This part carries a servo motor's rear bearing, power connector and position coder. Measured from the octagonal stator's rear face, 172 across flats: its 157.94 collar, 3.5 high, and four M6 threads on a 171 circle at 22.5° + 90°n hold this part; windings fill 30 mm to radius 75. The bearing, 52 outside, floats from 63 to 78 with a 2.4 mm spring washer behind it, and brings 2.5 kN sideways. At 89 the coder, 88 across, hangs on two M3 screws at radius 50, above and below the axis; two more screw heads, 2.4 high, face forwards at radius 36, left and right of it. A cap seals there, with M4 screws at the circle's other four corners. The connector faces up at 66.5: flange 41.3 square, M3 holes 31.75 apart, barrel 31.8 by 10 deep. Earth terminal, harness clip and thermostat leads need places. Otherwise keep within 174 square. 4,000 a year; pressure casting stops at 120 mm.

Too wide for pressure casting, the bracket is gravity die cast in A356, then bored, milled and tapped. The outside drafts both ways from a parting line 70 mm from the stator.

The bearing hub is 68 mm across, which leaves 8 mm round the 52 mm seat. The seat runs on past the bearing to a shoulder for the spring washer, so the bearing can slide as the shaft grows. A recess 90 mm wide and 3.5 mm deep gives the coder's forward screw heads room.

The stator bolts sit in notches at four corners, with their seats 14 mm below the rear face, so the cap can close over their heads. A raised ring, 151 mm across and 5 mm high, centres the cap.

The connector stands on a 42 mm square pedestal. A 33 mm counterbore, 12 mm deep, takes its barrel, and a 24 mm hole passes the leads.

The part in FreeCAD (millimetres):

```python
"""Rear bracket.

z = 0 is the stator's rear face, +z points away from the stator, and +y is up.
Names that end in _AT, and REAR_SEAT_END, count from the motor's mounting face, 132 mm (REAR_AT) ahead of z = 0.
"""

import math
import FreeCAD as App
import Part
from FreeCAD import Vector

FLANGE = 174
LEAD_IN = 0.5
BODY_AF = 172
BODY_R = 5
FRONT_L = 55
REAR_L = 89
BOLT_PCD = 171
BOLT_ANGLES = [22.5 + 90 * k for k in range(4)]
CAP_SCREW_ANGLES = [a + 45 for a in BOLT_ANGLES]
BOLT_CLEAR = 6.6
ROOM_D = 156  # inside of the bracket at the mouth
ROOM_DRAFT = 2
ROOM_FILLET = 4
REGISTER_D = 158  # centres the bracket on the stator's collar
REGISTER_DEPTH = 4.5
SHEET = 0.5
LAYERS = 138
IRON_L = LAYERS * SHEET
PLATE_T = 4
STACK_L = IRON_L + 2 * PLATE_T
REAR_AT = FRONT_L + STACK_L
REAR_PARTING = 70
REAR_END_DRAFT = 1.5
REAR_WALL = 9
REAR_BEARING = (25, 52, 15)  # 6205
REAR_BEARING_AT = 195
REAR_HUB_D = 68
REAR_HUB_AT = REAR_BEARING_AT - 4
REAR_SHOULDER_D = 42
WAVE_WASHER = (43.5, 51.6, 0.6, 2.4)  # bore, outside, sheet, working height; it is 4.8 high when free
REAR_SEAT_END = REAR_BEARING_AT + REAR_BEARING[2] + WAVE_WASHER[3]
NOTCH_R = 11.5
NOTCH_CENTRE = 91
BOLT_SEAT_D = 13.5
BOLT_SEAT_H = 5
BOLT_SEAT = REAR_PARTING + BOLT_SEAT_H
PEDESTAL_AT = 198.5
PEDESTAL_W = 42
PEDESTAL_R = 2.5
PEDESTAL_TOP = 99
PEDESTAL_BORE = 33
PEDESTAL_BORE_DEPTH = 12
LEAD_HOLE = 24
SIDE_BOSS_ANGLE = 135
SIDE_BOSS_W = 38
SIDE_BOSS_TOP = 97.5
SIDE_RECESS_D = 30
SIDE_RECESS_DEPTH = 6
BOSS_DRAFT = 1.5
BOSS_FILLET = 1
CAP_PILOT_D = 151
CAP_PILOT_BORE = 141
CAP_PILOT_H = 5
CAP_TAP_DEPTH = 11
CODER_RECESS_D = 90
CODER_RECESS_DEPTH = 3.5
EARTH_XY = (38, 50)
EARTH_BOSS_D = 11
EARTH_BOSS_H = 3
GROMMET_R, GROMMET_ANGLE = 58, 135
GROMMET = (3, 12, 16, 3, 2)  # pitch of its two holes, panel hole, flange, panel, flange thickness
GROMMET_CBORE = 20
P_CLIP = dict(w=12, t=0.8, liner=1.5, bend=1.5, hole=5.3, screw=11.5, end=17.5, run=3.6, arc=272, wide=14.4)  # holds the harness
CLIP_R, CLIP_ANGLE = 64, 240
CLIP_SCREW_R = CLIP_R - P_CLIP["screw"]
SMALL_TAP_DEPTH = 8
FLEXURE_LUG_R = 50
FLEXURE_LUG_ANGLES = [90, 270]
POWER = dict(flange=41.3, holes=31.75, thread=34.9, bore=30.5, barrel=31.8, pin=3.6, tip=19.5)
PITCH = {3: 0.5, 4: 0.7, 5: 0.8, 6: 1}
Z_AXIS = Vector(0, 0, 1)


def polar(radius, angle):
    return radius * math.cos(math.radians(angle)), radius * math.sin(math.radians(angle))


def circle_of(diameter, angles):
    return [polar(diameter / 2, a) for a in angles]


def square_of(pitch):
    return [(x * pitch / 2, y * pitch / 2) for x, y in ((1, 1), (-1, 1), (-1, -1), (1, -1))]


def slope(angle):
    return math.tan(math.radians(angle))


def tap_drill(size):
    return round(size - PITCH[size], 1)


def drill_depth(size, thread):
    """Full-diameter depth of the drilled hole under a blind thread."""
    return thread + 3 * PITCH[size]


def outline(points, rounds=()):
    """Closed wire through the points; rounds: (index of a point, radius)."""
    radii = dict(rounds)
    corners = []
    for i, p in enumerate(points):
        if i not in radii:
            corners.append((p, None, p))
            continue
        u = (points[i - 1] - p).normalize()
        v = (points[(i + 1) % len(points)] - p).normalize()
        half = u.getAngle(v) / 2
        run = radii[i] / math.tan(half)
        middle = p + (u + v).normalize() * (radii[i] / math.sin(half) - radii[i])
        corners.append((p + u * run, middle, p + v * run))
    edges = []
    for i, (start, middle, end) in enumerate(corners):
        if middle is not None:
            edges.append(Part.Arc(start, middle, end).toShape())
        edges.append(Part.LineSegment(end, corners[(i + 1) % len(corners)][0]).toShape())
    return Part.Wire(edges)


def octagon(across_flats, corner, z):
    radius = across_flats / 2 / math.cos(math.radians(22.5))
    points = [Vector(*polar(radius, 22.5 + 45 * k), z) for k in range(8)]
    return outline(points, [(k, corner) for k in range(8)])


def turned(points, rounds=()):
    """Solid of revolution from (radius, z) points; rounds: (index of a point, radius)."""
    half = Part.Face(outline([Vector(r, 0, z) for r, z in points], rounds))
    return half.revolve(Vector(0, 0, 0), Z_AXIS, 360)


def tapped_hole(size, thread, start, direction):
    """A blind tapped hole that runs from start in the given direction."""
    core, depth = tap_drill(size) / 2, drill_depth(size, thread)
    hole = turned([(0, 0), (size / 2, 0), (size / 2, thread), (core, thread), (core, depth), (0, depth + core / slope(59))])
    hole.Placement = App.Placement(start, App.Rotation(Z_AXIS, direction))
    return hole


PARTING_R = BODY_R + (FLANGE - BODY_AF) / 2


def register(z, way):
    """The bored step at a bracket's mouth, which runs from z the given way."""
    r = REGISTER_D / 2
    return turned([(ROOM_D / 2 - 2, z), (r + LEAD_IN, z), (r, z + way * LEAD_IN), (r, z + way * REGISTER_DEPTH), (ROOM_D / 2 - 2, z + way * REGISTER_DEPTH)])


def outer_boss(angle, width, top, corner):
    """A square boss on the rear bracket, drafted both ways from the parting line."""
    z, root = PEDESTAL_AT - REAR_AT, ROOM_D / 2
    out, side = Vector(*polar(1, angle), 0), Vector(*polar(1, angle - 90), 0)
    half = lambda at: width / 2 + (width / 2 - abs(at - REAR_PARTING)) * slope(BOSS_DRAFT)
    stations = (z - width / 2, REAR_PARTING, z + width / 2)
    points = [out * root + side * half(at) + Z_AXIS * at for at in stations[::-1]]
    points += [out * root - side * half(at) + Z_AXIS * at for at in stations]
    foot = Part.Face(outline(points, [(i, corner) for i in (0, 2, 3, 5)]))
    return foot.extrude(out * (top - root))


def boss_root(shape, angle, width):
    """The edges where a boss meets the body's flat."""
    z = PEDESTAL_AT - REAR_AT
    out, side = Vector(*polar(1, angle), 0), Vector(*polar(1, angle - 90), 0)
    edges = []
    for e in shape.Edges:
        c = e.CenterOfMass
        if (BODY_AF / 2 < c.dot(out) < FLANGE / 2 + 0.1
                and abs(c.dot(side)) < width / 2 + 1 and abs(c.z - z) < width / 2 + 1):
            edges.append(e)
    return edges


def bolt_seat(grow, z):
    """Outline of a bolt's seat on the x axis, grown all round."""
    centre = Vector(BOLT_PCD / 2, 0, z)
    r = BOLT_SEAT_D / 2 + grow
    # each seat flares into the notch's wall
    flare = 54
    c, s = polar(1, flare)
    side = c + s * (NOTCH_R + 0.5 - (BOLT_SEAT_D / 2 + 1) / slope(flare)) + grow  # from the bolt's axis
    x, y = polar(r, flare + math.degrees(math.acos(side / r)))
    end = (side + r * c) / s
    a, b = centre + Vector(x, -y, 0), centre + Vector(x, y, 0)
    p, q = centre + Vector(-r, end, 0), centre + Vector(-r, -end, 0)
    return Part.Wire([
        Part.Arc(a, centre + Vector(r, 0, 0), b).toShape(),
        Part.LineSegment(b, p).toShape(),
        Part.LineSegment(p, q).toShape(),
        Part.LineSegment(q, a).toShape(),
    ])


def rear_casting():
    """The rear bracket's cast shape."""
    wall, hub = REAR_L - REAR_WALL, REAR_HUB_AT - REAR_AT
    depth = REAR_L - REAR_PARTING
    draft = depth * slope(REAR_END_DRAFT)
    casting = Part.makeLoft([
        octagon(BODY_AF, BODY_R, 0),
        octagon(FLANGE, PARTING_R, REAR_PARTING),
        octagon(FLANGE - 2 * draft, PARTING_R - draft, REAR_L),
    ], True, True)
    for angle, width, top, corner in ((90, PEDESTAL_W, PEDESTAL_TOP, PEDESTAL_R), (SIDE_BOSS_ANGLE, SIDE_BOSS_W, SIDE_BOSS_TOP, 1)):
        casting = casting.fuse(outer_boss(angle, width, top, corner)).removeSplitter()
        casting = casting.makeFillet(BOSS_FILLET, boss_root(casting, angle, width))
    # notches for the bolts' heads
    notch = Part.makeCone(NOTCH_R, NOTCH_R + draft, depth, Vector(NOTCH_CENTRE, 0, REAR_PARTING))
    casting = casting.cut([notch.rotated(Vector(0, 0, 0), Z_AXIS, a) for a in BOLT_ANGLES])
    seat = Part.makeLoft([bolt_seat(0, BOLT_SEAT), bolt_seat(BOLT_SEAT_H * slope(2 * REAR_END_DRAFT), REAR_PARTING)], True, True)
    casting = casting.fuse([seat.rotated(Vector(0, 0, 0), Z_AXIS, a) for a in BOLT_ANGLES]).removeSplitter()
    # room for the end turns and leads, round the bearing hub
    casting = casting.cut(turned([(0, 0), (ROOM_D / 2, 0), (ROOM_D / 2 - wall * slope(ROOM_DRAFT), wall),
                                  (REAR_HUB_D / 2 + (wall - hub) * slope(ROOM_DRAFT), wall), (REAR_HUB_D / 2, hub), (0, hub)],
                                 [(2, ROOM_FILLET), (3, ROOM_FILLET), (4, ROOM_FILLET / 2)]))
    earth_boss = Part.makeCone(EARTH_BOSS_D / 2, EARTH_BOSS_D / 2 + 1, EARTH_BOSS_H, Vector(*EARTH_XY, wall - EARTH_BOSS_H))
    return casting.fuse(earth_boss).removeSplitter()


hub, floor, z = REAR_HUB_AT - REAR_AT, REAR_SEAT_END - REAR_AT, PEDESTAL_AT - REAR_AT
seat, shoulder, recess, pilot = REAR_BEARING[1] / 2, REAR_SHOULDER_D / 2, CODER_RECESS_D / 2, CAP_PILOT_D / 2
wall, top = REAR_L - REAR_WALL, REAR_L + CAP_PILOT_H

bracket = rear_casting()
bracket = bracket.fuse(turned([(CAP_PILOT_BORE / 2, REAR_L), (pilot, REAR_L), (pilot, top - LEAD_IN), (pilot - LEAD_IN, top), (CAP_PILOT_BORE / 2, top)])).removeSplitter()
# bearing seat 52 H7, the wave washer's shoulder and the recess under the pulse coder
bracket = bracket.cut(turned([(0, hub), (seat + 2 * LEAD_IN, hub), (seat, hub + 2 * LEAD_IN), (seat, floor), (shoulder, floor), (shoulder, REAR_L - CODER_RECESS_DEPTH),
                              (recess, REAR_L - CODER_RECESS_DEPTH), (recess, REAR_L), (0, REAR_L)]))
bracket = bracket.cut(register(0, 1))

holes = []
for x, y in circle_of(BOLT_PCD, BOLT_ANGLES):
    holes.append(Part.makeCylinder(BOLT_CLEAR / 2, BOLT_SEAT, Vector(x, y, 0)))
for x, y in circle_of(BOLT_PCD, CAP_SCREW_ANGLES):
    holes.append(tapped_hole(4, CAP_TAP_DEPTH, Vector(x, y, REAR_L), Vector(0, 0, -1)))
for x, y in circle_of(2 * FLEXURE_LUG_R, FLEXURE_LUG_ANGLES):
    holes.append(Part.makeCylinder(3 / 2, REAR_WALL, Vector(x, y, wall)))  # M3
holes.append(Part.makeCylinder(5 / 2, REAR_WALL, Vector(*polar(CLIP_SCREW_R, CLIP_ANGLE), wall)))  # M5
holes.append(Part.makeCylinder(4 / 2, REAR_WALL + EARTH_BOSS_H, Vector(*EARTH_XY, wall - EARTH_BOSS_H)))  # M4
grommet = polar(GROMMET_R, GROMMET_ANGLE)
holes.append(Part.makeCylinder(GROMMET[1] / 2, REAR_WALL, Vector(*grommet, wall)))
holes.append(Part.makeCylinder(GROMMET_CBORE / 2, REAR_WALL - GROMMET[3], Vector(*grommet, wall + GROMMET[3])))
bracket = bracket.cut(holes)

# seat of the power receptacle
down = Vector(0, -1, 0)
bracket = bracket.cut(Part.makeCylinder(PEDESTAL_BORE / 2, PEDESTAL_BORE_DEPTH, Vector(0, PEDESTAL_TOP, z), down))
bracket = bracket.cut(Part.makeCylinder(LEAD_HOLE / 2, PEDESTAL_TOP - REAR_HUB_D, Vector(0, PEDESTAL_TOP, z), down))
bracket = bracket.cut([tapped_hole(3, SMALL_TAP_DEPTH, Vector(x, PEDESTAL_TOP, z - y), down) for x, y in square_of(POWER["holes"])])
bracket = bracket.cut(Part.makeCylinder(SIDE_RECESS_D / 2, SIDE_RECESS_DEPTH, Vector(*polar(SIDE_BOSS_TOP, SIDE_BOSS_ANGLE), z),
                                        Vector(*polar(-1, SIDE_BOSS_ANGLE), 0)))

result = bracket.removeSplitter()
Part.show(result)
```
